In a jack's gearbox, a two-start right-hand steel worm turning at 3,000 rpm must drive the lifting screw at a ratio of 12.5 to 1 through this wheel, with 44 N m at the wheel, in synthetic oil, for up to 40% of the time. The worm's axis lies in the wheel's middle plane, 45 mm from the wheel's axis, and the worm has a normal module of 2.5, 20° flanks, a 16 mm lead and a 26.3 mm pitch diameter. From that plane, the wheel is held on a 40 mm sleeve with a 12 x 8 x 28 mm key, between a 52 mm collar 12 mm below and a bearing's retaining ring 18.7 mm above, through which it also passes 25 kN when the jack pulls; it enters the housing through an 80 mm bore, and 300 are made a year.

Two starts and 12.5 to 1 call for 25 teeth. The worm slides past them at about π x 0.0263 m x 50/s = 4.1 m/s, so the wheel is CuSn12 bronze against the steel worm. The blank is turned and the teeth are milled.

The pitch diameter is 63.7 mm, which puts 44 / 0.0318 = 1.4 kN on the teeth. The rim is 20 mm wide and hollowed to a 10.7 mm radius, so the teeth wrap round the worm and touch it along lines instead of at a point. At 71 mm outside, the wheel passes the 80 mm bore with 4.5 mm to spare all round.

The 55 mm hub fills the space between collar and retaining ring, so it carries the pull. On the collar this makes 25,000 / 766 mm² = 33 MPa. The keyway sits under a tooth, and about 5 mm of rim remains between it and the nearest tooth gaps.

The model, in build123d:

```python
"""Worm wheel."""

from math import acos, atan, cos, degrees, hypot, pi, radians, sin, sqrt, tan
from build123d import *

BREAK = 0.5
TAPER_D = 40
RETAINER_T = 0.3  # the ring that keeps the grease in the upper taper bearing
WHEEL_KEY = (12, 8, 28, 5)
HUB_KEYWAY = 3.3
CENTRES, MODULE, TEETH, STARTS, HELIX, FLANK, BACKLASH = 45, 2.5, 25, 2, 11, 20, 0.06
WHEEL_D = MODULE * TEETH / cos(radians(HELIX))
WORM_D = 2 * CENTRES - WHEEL_D
WORM_PITCH = round(pi * WHEEL_D / TEETH, 2)
WORM_LEAD = STARTS * WORM_PITCH
WHEEL_OD, WHEEL_W, HUB_D, HUB_LOW, TAPER_Z = 71, 20, 55, -12, 19
HUB_HIGH = TAPER_Z - RETAINER_T
THROAT_R, SWEPT_R, ROOT_R = WORM_D / 2 - MODULE, WORM_D / 2 + 1.25 * MODULE, 0.8
GAP_ANGLES = [360 * (k + 0.5) / TEETH for k in range(TEETH)]


def polar(r, angle):
    return r * cos(radians(angle)), r * sin(radians(angle))


def barrel(d, z0, z1, mode=Mode.ADD):
    with Locations((0, 0, (z0 + z1) / 2)):
        Cylinder(d / 2, abs(z1 - z0), mode=mode)


def keyway(width, reach, z0, z1, angle=0):
    with Locations(Location((0, 0, z0), (0, 0, angle))):
        Box(reach, width, z1 - z0, align=(Align.MIN, Align.CENTER, Align.MIN), mode=Mode.SUBTRACT)


def rims(*circles):
    """The round edges given as (diameter, z)."""
    return [e for e in edges().filter_by(GeomType.CIRCLE) for d, z in circles
            if abs(2 * e.radius - d) < 0.2 and (e.arc_center - Vector(0, 0, z)).length < 0.01]


def wheel_blank():
    with BuildPart() as wheel:
        barrel(WHEEL_OD, -WHEEL_W / 2, WHEEL_W / 2)
        barrel(HUB_D, HUB_LOW, HUB_HIGH)
        Torus(CENTRES, THROAT_R, mode=Mode.SUBTRACT)
        Hole(TAPER_D / 2)
        chamfer(rims(*[(d, z) for d in (TAPER_D, HUB_D) for z in (HUB_LOW, HUB_HIGH)]), BREAK)
        keyway(WHEEL_KEY[0], TAPER_D / 2 + HUB_KEYWAY, HUB_LOW, HUB_HIGH)
    return wheel.part


def thread_half(r):
    """Half the width of the worm's thread at radius r, with backlash, and rounded off through the tip clearance."""
    flank, over = radians(FLANK), min(r - SWEPT_R + ROOT_R, ROOT_R)
    half = WORM_PITCH / 4 + BACKLASH / 2 + (WORM_D / 2 - r) * tan(flank)
    if over > ROOT_R * sin(flank):
        half += over * tan(flank) - ROOT_R / cos(flank) + sqrt(ROOT_R ** 2 - over ** 2)
    return half


def wheel_flank(z, side):
    """From root to rim, the points of the flank that the worm's thread sweeps out at height z."""
    reach = sqrt(SWEPT_R ** 2 - z ** 2)
    root = CENTRES - reach

    def swept(r, u):
        along = thread_half(hypot(u, z)) + side * WORM_LEAD * atan(z / u) / 2 / pi
        roll = acos(min(1, (CENTRES - u) / r))
        return degrees(2 * along / WHEEL_D + abs(roll - 2 * r * sin(roll) / WHEEL_D))

    radii = [root + (WHEEL_OD / 2 + BREAK - root) * (k / 11) ** 2 for k in range(12)]
    return [polar(r, side * max(swept(r, reach - (r - root) * k / 60) for k in range(61))) for r in radii]


with BuildPart() as gap:
    for z in [(WHEEL_W + 1) * k / 8 for k in range(-4, 5)]:
        left, right = wheel_flank(z, 1), wheel_flank(z, -1)
        with BuildSketch(Plane.XY.offset(z)):
            with BuildLine():
                Spline(*left)
                Line(left[-1], right[-1])
                Spline(*right[::-1])
                Line(right[0], left[0])
            make_face()
    loft()
with BuildPart() as wheel:
    add(wheel_blank())
    with Locations(*[Rot(0, 0, angle) for angle in GAP_ANGLES]):
        add(gap.part, mode=Mode.SUBTRACT)

result = wheel.part
```
